An inertial sensor tells a leg brace when its wearer starts a step, so it must sit square and firm on the shank. The carrier fits a steel stem 20 mm wide and 4 mm thick, with M3 threads 74 and 94 mm above the ankle pivot on its centreline. The circuit board is 28 by 41 by 1.6 mm, has solder joints underneath, and is held by four 2.2 by 6.5 mm tapping screws on 22 by 35 mm. In the stem's middle plane, a hex key for a 5 mm socket must reach an adjuster 15 mm in front of the centreline and 55 mm up, leaning 24 degrees forward. Expect sweat and knocks against furniture. Forty a year.

Two screws alone could let the block creep round, so it straddles the stem: a groove 20.4 mm wide and 4 mm deep leaves a cheek of 5.8 mm on each side. The block is 32 by 45 mm and carries the board 8 mm above the stem.

M3 by 6 screws sit in deep counterbores with 2 mm of plastic under their heads, which leaves 4 mm of thread in the stem. They lie under the board, so the block goes on first. A 2 mm deep recess clears the solder joints, and the board rests on the rim round it. Four 1.7 mm pilots take its screws.

The key passes close to the lower front corner and would touch a square one. A 4 mm corner radius clears it.

Block and cap are printed from PA12 powder, which does not corrode in sweat and holds the small screws directly.

The board is the outermost thing there, with parts that stand 3 mm proud. Left bare, furniture would strike them first and sweat would reach the joints. So a cap of 32 by 45 mm covers it: a 2.5 mm roof on four feet over the board's holes, 4 mm high, which keep it 1 mm clear of those parts. A 1.5 mm skirt runs round the board, with a 17 mm gap at the top for the 15 mm plug. It ends 0.5 mm short of the block, so that the feet clamp the board. The cap is printed as a piece of its own, since the board goes in between: the model's result is the block, and make_sensor_cap draws the cap.

The same four screws hold board and cap. They must be 2.2 by 13 mm in place of the 6.5 mm ones: through 6.5 mm of cap and 1.6 mm of board, they still bite 4.9 mm into the block. Sweat can still get in at the plug and under the skirt, so the board also gets a coat of circuit lacquer on both faces, with its socket masked.

The model, in build123d:

```python
"""Sensor mount, and the cap that guards its board. The origin lies on the stem's outer face, on its centreline and 84 mm above the ankle pivot; Y points up the stem, Z away from the leg."""

from functools import cache
from build123d import *

HIGH = (Align.CENTER, Align.CENTER, Align.MAX)
M3_CLEAR = 3.4
BAR_W = 20
STEM_T = 4
SENSOR_HOLES = (22, 35)
MOUNT_W, MOUNT_L, MOUNT_T, MOUNT_SCREW_PITCH = 32, 45, 8, 20
MOUNT_CORNER = 4  # lets the key reach the spring's adjuster
SENSOR_T = 1.6  # the board, lacquered on both faces
CAP_ROOF, CAP_ROOM, CAP_SKIRT = 2.5, 4, 1.5  # the room is for parts that stand 3 proud
CAP_GAP, CAP_OPENING = 0.5, 17  # between skirt and block, and for the plug
CAP_FOOT_D, CAP_HOLE = 5, 2.6


def corners(pitch, at=(0, 0)):
    return [(at[0] + i * pitch[0] / 2, at[1] + j * pitch[1] / 2) for i in (-1, 1) for j in (-1, 1)]


@cache
def make_sensor_mount():
    with BuildPart() as mount:
        with BuildSketch(Plane.XY.offset(-STEM_T)):
            RectangleRounded(MOUNT_W, MOUNT_L, MOUNT_CORNER)
        extrude(amount=STEM_T + MOUNT_T)
        Box(BAR_W + 0.4, MOUNT_L, STEM_T, align=HIGH, mode=Mode.SUBTRACT)  # straddles the stem
        with Locations((0, 0, MOUNT_T)):
            Box(SENSOR_HOLES[0] - 6, MOUNT_L - 6, 2, align=HIGH, mode=Mode.SUBTRACT)  # room for the solder joints
            with GridLocations(0, MOUNT_SCREW_PITCH, 1, 2):
                CounterBoreHole(M3_CLEAR / 2, 3.25, MOUNT_T - 2)
            with Locations(*corners(SENSOR_HOLES)):
                Hole(0.85, MOUNT_T - 1.5)
    return mount.part


@cache
def make_sensor_cap():
    """Its feet stand on the board's outer face, at height 0. Screws of 2.2 x 13 go through cap and board into the mount."""
    with BuildPart() as cap:
        with BuildSketch(Plane.XY.offset(CAP_GAP - SENSOR_T)):
            RectangleRounded(MOUNT_W, MOUNT_L, MOUNT_CORNER)
        extrude(amount=SENSOR_T - CAP_GAP + CAP_ROOM + CAP_ROOF)
        with BuildSketch(Plane.XY.offset(-SENSOR_T)):
            RectangleRounded(MOUNT_W - 2 * CAP_SKIRT, MOUNT_L - 2 * CAP_SKIRT, MOUNT_CORNER - CAP_SKIRT)
        extrude(amount=SENSOR_T + CAP_ROOM, mode=Mode.SUBTRACT)
        with Locations((0, MOUNT_L / 2, CAP_ROOM)):
            Box(CAP_OPENING, 4 * CAP_SKIRT, SENSOR_T + CAP_ROOM, align=HIGH, mode=Mode.SUBTRACT)  # the plug's way out
        with Locations((0, 0, CAP_ROOM)):
            with Locations(*corners(SENSOR_HOLES)):
                Cylinder(CAP_FOOT_D / 2, CAP_ROOM, align=HIGH)
                Hole(CAP_HOLE / 2)
    return cap.part


result = make_sensor_mount()  # for the cap, a piece of its own, take make_sensor_cap()
```
